- The outer segment of a prosthetic thumb: it presses objects against the fingers.
- Datum: its joint with the inner segment; x along the pin, y to the back of the thumb, z to the tip.
- Inner segment: an eye 4.6 mm thick, radius 4.1, at x -1.8 to 2.8, on a neck from -z. A sleeve 4.46 × 7 mm and an M3 screw go through it. The tip bends up to 59° toward the pad side.
- Drive link: fork with a 4 mm slot, x -5 to -1, on a 4.46 mm sleeve at y 6, z -6.5.
- Loads at the pad, 35 mm from the joint: 10 N from the side or pushing back. The latter puts 45 N on the link with the tip straight, and 50 N at full bend.
- The end should lie 35 to 45 mm from the joint, and the width stay under 18 mm.
- Wet hands, smooth cups, sweat.
- Needed: 50 a year.

The pad has to press and not slip, while two pivots share its root. I shape a solid tip that reaches 39.7 mm from the joint and is 15.4 mm wide, with a round end, and coat it with soft polyurethane over paint.

At the root a fork takes the inner segment's eye in a 5 mm slot, 0.2 mm clear each side. One cheek, 3 mm thick, holds the insert; the other is reamed for the sleeve, so the screw tightens on brass. The slot is open toward the pad side, to let the neck swing through 59°.

A tail 3.6 mm thick reaches back to the link. Pivot and joint are only 8.8 mm apart, and the link's line passes the joint at 7.84 mm with the tip straight and 7.06 mm at full bend, which is why 10 N at the pad becomes 45 N and 50 N there. The tail keeps a full 3.7 mm radius round its 4.5 mm bore.

PA12 by nylon powder printing, on its side, gives the free form without a mould; the bore and the sleeve's seat are then reamed.

The model, in CadQuery:

```python
"""Thumb tip."""

import math
import cadquery as cq

GAP, PLAY = 0.3, 0.2  # between printed faces that pass each other; between an eye and each prong of its fork
LEAD_IN, BORE_EDGE, FLARE = 0.3, 0.15, 0.5  # chamfer on each hole's mouth; on a running bore; on a fork's prongs
EYE_R, BARREL_R = 3.7, 4.1  # link eyes and lugs; the barrel of a middle joint
SHORT_LUG = 3
INSERT_D = 4
BORE_D = 4.5  # an eye that runs on a sleeve: reamed after printing, so never smaller than this
LONG = 7
PROUD = 0.2


def fork(middle, slot, side, play=PLAY, pin=LONG):
    """From where to where along x the parts of a forked pivot lie. A sleeve goes in from that side, through prong and eye, and seats on the insert in the lug."""
    seat = middle - side * slot / 2
    span = lambda a, b: tuple(sorted((seat + side * a, seat + side * b)))
    return dict(lug=span(-SHORT_LUG, 0), slot=span(0, slot), eye=span(play, slot - play), prong=span(slot, pin - PROUD), whole=span(-SHORT_LUG, pin - PROUD))


MIDDLE_FORK = fork(0.5, 5, 1)
HEAD_FORK = fork(-3, 4, -1)
MIDDLE, HEAD = (1, 47), (7, 40.5)

ROWS = [
    (5.5, -6.2, 6.2, -4, 6.4, (3, 3, 2, 2)),
    (11, -7.4, 7.4, -5.4, 5.9, (3, 3, 2.4, 2.4)),
    (15.5, -7.7, 7.7, -5.5, 5.3, 2.6),
    (21, -7.5, 7.5, -5.4, 4.4, 2.5),
    (27, -7.6, 7.6, -6.9, 2.9, 2.4),
    (33, -7.4, 7.4, -7.9, 0.7, 2.5),
    (36.5, -6, 6, -7.4, -0.9, 2.4),
    (38.6, -3.8, 3.8, -6.3, -2.2, 2.2),
    (39.5, -1.7, 1.7, -5.2, -3.3, 2),
    (39.7, -0.6, 0.6, -4.6, -3.9, 2),
]
COLLAR = [(11.5, -6.8, 6.8, -8.8, 2, 2.6), (22, -6.2, 6.2, -4.5, 2, 2.5)]
UNDER = [(-10, 16), (-6, 15), (-5, 12), (-2.4, 6.5), (-2.4, 4), (-2.4, -4)]
TAIL = [(-1.5, -3), (3.5, -8.5), (8.5, -4), (3, 1.5)]
TIP_NECK = [(-3.2, 2), (3.6, 0), (4.4, 5), (5, 9.5), (-0.6, 9.5), (-2, 5.5)]
TIP_SLOT = [(-8, 4.6), (0, 4.2), (3.2, 0), (1.8, -9), (-8, -9)]  # where the segment's neck swings


def flowing(rows, count):
    """Rows at even steps, on smooth curves through the given ones that never overshoot them."""
    rows = [(*r[:5], *(r[5] if isinstance(r[5], tuple) else [r[5]] * 4)) for r in rows]
    steps = [math.hypot(b[0] - a[0], max(abs(v - u) for u, v in zip(a[1:5], b[1:5]))) for a, b in zip(rows, rows[1:])]
    rates = [[(v - u) / h for u, v in zip(a, b)] for a, b, h in zip(rows, rows[1:], steps)]
    slopes = [rates[0], *([2 * p * q / (p + q) if p * q > 0 else 0 for p, q in zip(a, b)] for a, b in zip(rates, rates[1:])), rates[-1]]
    out = []
    for i in range(count):
        s, k = i * sum(steps) / (count - 1), 0
        while k < len(steps) - 1 and s > steps[k]:
            s, k = s - steps[k], k + 1
        t, h = s / steps[k], steps[k]
        out.append([
            (1 + 2 * t) * (1 - t) ** 2 * a + t * (1 - t) ** 2 * h * p + t * t * (3 - 2 * t) * b + t * t * (t - 1) * h * q
            for a, b, p, q in zip(rows[k], rows[k + 1], slopes[k], slopes[k + 1])
        ])
    return out


def round_points(row, count):
    """Points round the section of one row, from the middle of its back."""
    z, x0, x1, y0, y1, *fullness = row
    points = []
    for k in range(count):
        turn = (90 + 360 * k / count) % 360
        c, s, n = math.cos(math.radians(turn)), math.sin(math.radians(turn)), fullness[int(turn // 90)]
        r = (abs(c) ** n + abs(s) ** n) ** (-1 / n)
        points.append(cq.Vector((x0 + x1) / 2 + (x1 - x0) / 2 * r * c, (y0 + y1) / 2 + (y1 - y0) / 2 * r * s, z))
    return points


def closed(points):
    return cq.Wire.assembleEdges([cq.Edge.makeSpline(points, periodic=True, parameters=list(range(len(points) + 1)))])


def sculpted(rows, count=14, points=20):
    """A smooth solid along z through its rows."""
    rings = [round_points(row, points) for row in flowing(rows, count)]
    return cq.Workplane(obj=cq.Solid.makeLoft([closed(ring) for ring in rings]))


def plate(points, centre, r, span):
    """A side view, a polygon joined with a disc, drawn out along x over the span."""
    x0, x1 = span
    side = cq.Workplane("YZ", origin=(x0, 0, 0))
    disc = side.center(*centre).circle(r).extrude(x1 - x0)
    return side.polyline(points).close().extrude(x1 - x0).union(disc)


def bore(pin, d, span):
    """A hole along x over the span, with a lead-in at each mouth."""
    x0, x1 = span
    r, edge = d / 2, BORE_EDGE if d == BORE_D else LEAD_IN
    return (
        cq.Workplane("XY", origin=(0, *pin))
        .polyline([(x0, 0), (x0, r + edge), (x0 + edge, r), (x1 - edge, r), (x1, r + edge), (x1, 0)])
        .close()
        .revolve(360, (0, 0, 0), (1, 0, 0))
    )


def flare(slot, turn, r):
    """The lead-in of a fork, whose mouth faces turn degrees from z toward -y."""
    x0, x1 = slot
    funnel = [(x0 + FLARE / 2, r - 3 * FLARE), (x1 - FLARE / 2, r - 3 * FLARE), (x1 + 1.5 * FLARE, r + FLARE), (x0 - 1.5 * FLARE, r + FLARE)]
    return cq.Workplane("XZ").polyline(funnel).close().extrude(r, both=True).rotate((0, 0, 0), (1, 0, 0), turn)


head = (HEAD[0] - MIDDLE[0], HEAD[1] - MIDDLE[1])

under = (
    cq.Workplane("YZ", origin=(-10, 0, 0))
    .polyline([*UNDER, (UNDER[0][0], UNDER[-1][1])])
    .close()
    .extrude(20)
    .edges("|X")
    .edges(cq.selectors.BoxSelector((-1, -7, 6), (1, -2, 15.5)))
    .fillet(1)
)

result = (
    sculpted(ROWS, 36)
    .union(sculpted(COLLAR, 2))
    .cut(under)
    .union(plate(TIP_NECK, (0, 0), BARREL_R, MIDDLE_FORK["whole"]))
    .union(plate(TAIL, head, EYE_R, HEAD_FORK["eye"]))
    .cut(plate(TIP_SLOT, (0, 0), BARREL_R + GAP, MIDDLE_FORK["slot"]))
    .cut(bore((0, 0), INSERT_D, MIDDLE_FORK["lug"]))
    .cut(bore((0, 0), BORE_D, MIDDLE_FORK["prong"]))
    .cut(flare(MIDDLE_FORK["slot"], 150, BARREL_R))
    .cut(bore(head, BORE_D, HEAD_FORK["eye"]))
)
```
